We need 100,000 of these gears a year for a compact household gearbox. A fast steel worm drives the gear, which passes the torque to a steel pinion on the same axis.

Heights are from the pinion's lower end, in mm.
- Worm: right-hand, two starts, normal module 0.7, pitch diameter 5.6, lead angle 14.5°; axis at height 10.4, 17.3 from the pinion's axis; 6,700 rpm.
- Reduction: 20 to 1.
- Pinion: 12 teeth, module 0.7, shift +0.3, height 0 to 12.1, on a 3 mm pin that continues upward.
- The output gear's teeth pass below, up to height 6.2. A fixed boss round the pin ends at height 13.95.
- Case wall at 16.1 radius.
- Torque 0.25 N m, peak 0.38, in both directions.
- It must stay fast on the pinion and run true to it. Greased once, quiet.

Two starts at 20 to 1 make 40 teeth. With a 14.5° helix the pitch radius is 0.7 x 40 / cos 14.5° / 2 = 14.46 mm, which with the worm's 2.8 mm fits the 17.3 mm centres with 0.04 mm to spare.

At the peak the teeth carry 0.38 / 0.01446 = 26 N. Acetal takes that on a face 6.6 mm wide, and runs quietly against steel at a rubbing speed of about 2 m/s.

The blank is moulded, with a 2 mm web between hub and rim so that no section is thick. The helical teeth are then hobbed with the blank held on its socket, so they run true to the pinion.

The socket copies the pinion's tooth outline, 0.03 mm tight, and is 5 mm deep. The teeth carry the torque, and the press fit only keeps the wheel in place. A floor stops the pinion, and a 3.4 mm hole in it lets the pin pass.

The model, in CadQuery:

```python
"""Worm wheel. It is pressed on to the pinion's teeth, as far as its floor; its own helical teeth are hobbed into the moulding.

The pinion's lower end, from which the brief counts heights, lies at Z = 28.2 here."""

from math import acos, atan2, cos, degrees, pi, radians, sin, tan
import cadquery as cq

MODULE = 0.7
PINION_TEETH = 12
SHIFT = 0.3
BACKLASH = 0.08
WORM_TEETH = 40
LEAD_ANGLE = 14.5
WORM_WHEEL_R = MODULE * WORM_TEETH / cos(radians(LEAD_ANGLE)) / 2
WORM_Z = 38.6
GEAR_WEB = 2
PINION_Z = (28.2, 40.3)
WORM_WHEEL_Z = (35.3, 41.9)
SPLINE_GRIP = 0.03
PIN_D = 3


def turned(points):
    """An outline of (r, z) revolved about Z."""
    return cq.Workplane("XZ").polyline(points).close().revolve(360, (0, 0, 0), (0, 1, 0))


def teeth(module, count, shift, backlash, helix=0):
    """An involute gear's outline at 20 degrees, with rounded roots and a tooth on +X."""
    pitch_r = module * count / cos(radians(helix)) / 2
    pressure = atan2(tan(radians(20)), cos(radians(helix)))
    base_r, tip_r, root_r = pitch_r * cos(pressure), pitch_r + module * (1 + shift), pitch_r - module * (1.25 - shift)
    involute = lambda a: tan(a) - a
    half = lambda r: (pi / 2 + 2 * shift * tan(radians(20)) - backlash / module) / count + involute(pressure) - involute(acos(min(base_r / r, 1)))
    round_r = root_r + module / 4
    foot_r = max(base_r, round_r)
    mid_r = (2 * foot_r + tip_r) / 3
    at = lambda k, r, a: (r * cos(2 * pi * k / count + a), r * sin(2 * pi * k / count + a))
    outline = cq.Workplane("XY").moveTo(*at(0, round_r, -half(foot_r)))
    for k in range(count):
        if foot_r > round_r:
            outline = outline.lineTo(*at(k, foot_r, -half(foot_r)))
        outline = (
            outline.threePointArc(at(k, mid_r, -half(mid_r)), at(k, tip_r, -half(tip_r)))
            .lineTo(*at(k, tip_r, half(tip_r)))
            .threePointArc(at(k, mid_r, half(mid_r)), at(k, foot_r, half(foot_r)))
        )
        if foot_r > round_r:
            outline = outline.lineTo(*at(k, round_r, half(foot_r)))
        outline = outline.threePointArc(at(k, root_r, pi / count), at(k, round_r, 2 * pi / count - half(foot_r)))
    return outline.close()


low, high = WORM_WHEEL_Z
twist, hub, rim = degrees((high - low) * tan(radians(LEAD_ANGLE)) / WORM_WHEEL_R), MODULE * PINION_TEETH / 2 + 2.7, WORM_WHEEL_R - 2.8
wheel = teeth(MODULE, WORM_TEETH, 0, BACKLASH, LEAD_ANGLE).val()
sections = [
    wheel.moved(cq.Location(cq.Vector(0, 0, z), cq.Vector(0, 0, 1), k * twist / 2))
    for k, z in ((-1, low), (0, WORM_Z), (1, high))
]
p = cq.Workplane(obj=cq.Solid.makeLoft(sections, True))

for face, web in ((low, WORM_Z - GEAR_WEB / 2), (high, WORM_Z + GEAR_WEB / 2)):
    p = p.cut(turned([(hub, face), (rim, face), (rim - 0.1, web), (hub + 0.1, web)]))

spline = (
    teeth(MODULE, PINION_TEETH, SHIFT - SPLINE_GRIP / MODULE, BACKLASH + SPLINE_GRIP)
    .extrude(PINION_Z[1] - low)
    .translate((0, 0, low))
)
pin_hole = (
    cq.Workplane("XY", origin=(0, 0, PINION_Z[1]))
    .circle((PIN_D + 0.4) / 2)
    .extrude(high - PINION_Z[1])
)

result = p.cut(spline).cut(pin_hole)
```
